- Slides along an inverted V way and both carries and steers part of a stone saw.
- Heights count from the floor of the oil trough in which the way lies. The way's crest is at 42.1 mm, 21.5 mm wide; each flank leans 30 degrees from vertical and runs down to 22.9 mm, where the way is 43.8 mm wide.
- The part above bolts down on a face at 106 mm with two M12 screws, 110 mm apart along the way.
- A rubber wiper and its plate go on one end with two M8 screws, 42 mm apart at 57 mm height.
- Trough walls leave 39 mm either side of the way's centre.
- Oil stands 32 mm deep. Load 10 kN downward, at up to 110 mm/s.
- 240 a year.

Ten kilonewtons at slow speed in an oil bath suits a plain sliding face. Grey iron runs well on steel when oiled, and it mills easily, so the shoe is a milled block, 180 mm long, 69.85 mm wide and 84 mm high.

A groove 22 mm deep fits the flanks. Its roof is 1.9 mm above the way's crest, so the shoe always bears on the flanks and stays centred as they wear.

With flanks at 30 degrees, each takes the full 10 kN. The contact is about 22 x 164 mm, giving 2.8 MPa.

The underside sits 10 mm below the oil's surface. A slot 15.9 mm wide across the middle lets oil in to both flanks. The M12 holes are 26 mm deep from the top, and the two M8 holes for the wiper 18 mm deep in one end.

The part in CadQuery (millimetres):

```python
"""Shoe. Its underside is at z = 0, which lies 22 over the trough's floor."""

import math
import cadquery as cq


def row(count, pitch, middle=0):
    return [middle + (k - (count - 1) / 2) * pitch for k in range(count)]


def grid(firsts, seconds):
    return [(a, b) for a in firsts for b in seconds]


WAY_AF = 38.1
WAY_GRIND = 0.2
BED_T = 4
SHOE_W, SHOE_L, SHOE_H = 69.85, 180, 84
SHOE_LIFT = 22
SHOE_GROOVE = 22
SHOE_TOP = SHOE_LIFT + SHOE_H
SHOE_SCREWS = row(2, 110)
OIL_SLOT = 15.875
WIPER_SCREWS = grid(row(2, 42), [57])


def way_half(height):
    """Half the width between a way's ground flanks, at a height over its seat."""
    return (WAY_AF - height / 2 - WAY_AF / 4 - WAY_GRIND) / math.cos(math.radians(30))


def shoe_block(lift):
    """lift: its underside over the trough's floor. The wiper sits at its +Y end."""
    top = SHOE_TOP - lift
    return (
        cq.Workplane("XY")
        .box(SHOE_W, SHOE_L, top, centered=(True, True, False))
        .faces(">Z").workplane(origin=(0, 0, 0))
        .pushPoints(grid([0], SHOE_SCREWS))
        .hole(12, 26)
        .faces(">Y").workplane(origin=(0, 0, 0))
        .pushPoints([(x, z - lift) for x, z in WIPER_SCREWS])
        .hole(8, 18)
    )


def shoe_half(depth):
    return way_half(SHOE_LIFT - BED_T + depth)


groove = (
    cq.Workplane("XZ")
    .polyline([
        (-shoe_half(0), 0),
        (shoe_half(0), 0),
        (shoe_half(SHOE_GROOVE), SHOE_GROOVE),
        (-shoe_half(SHOE_GROOVE), SHOE_GROOVE),
    ])
    .close()
    .extrude(SHOE_L / 2, both=True)
)

# lets the bath in to the flanks
oil_slot = cq.Workplane("XY").box(SHOE_W, OIL_SLOT, SHOE_GROOVE, centered=(True, True, False))

result = shoe_block(SHOE_LIFT).cut(groove).cut(oil_slot)
```
